A pair of stacked test satellites is shown on a four-legged stand. This part is the stand's base, lying flat on an indoor floor.

- Four legs end in round feet, 44 mm across, centred on a rectangle 298 mm wide and 364 mm front to back.
- Under each foot a locating pin, 16 mm in diameter, projects 3 mm. It must not touch the floor.
- The feet are of mild steel and stay on for good.
- Everything above weighs 74 kg, with its centre of mass 30 mm forward of the rectangle's centre.
- A 100 N push at 1,180 mm height, from any side, must not tip the stand.
- Footprint within 550 mm square.
- One a year.

The push gives 118 N m. With a 470 mm square, the front edge lies 205 mm ahead of the load's centre of mass. The load alone then resists with 74 x 9.81 x 0.205 = 149 N m, and the plate's own 6.9 kg adds 16 N m.

I take 4 mm S235: it welds to the feet, and it leaves the 3 mm pins 1 mm clear of the floor. At the point of tipping, the 31 mm overhang beyond the front feet sees only about 20 MPa if the whole edge bears.

Laser cutting makes outline and holes in one setting, without a tool to pay for on a single piece. The four holes are 16.4 mm, so all four pins drop in together before welding. The corners are rounded to 10 mm, since people walk round it.

The model, in FreeCAD:

```python
"""Stand plate."""

import FreeCAD as App
import Part
from FreeCAD import Vector

STAND_SIDE, STAND_T = 470, 4
POST_X = 149
POST_Y = 182

plate = Part.makeBox(STAND_SIDE, STAND_SIDE, STAND_T, Vector(-STAND_SIDE / 2, -STAND_SIDE / 2, 0))
corners = [e for e in plate.Edges if abs(e.Vertexes[0].Z - e.Vertexes[1].Z) > STAND_T / 2]
plate = plate.makeFillet(10, corners)

holes = [
    Part.makeCylinder(8.2, STAND_T + 2, Vector(x, y, -1))
    for x in (-POST_X, POST_X)
    for y in (-POST_Y, POST_Y)
]

result = plate.cut(holes)
Part.show(result)
```
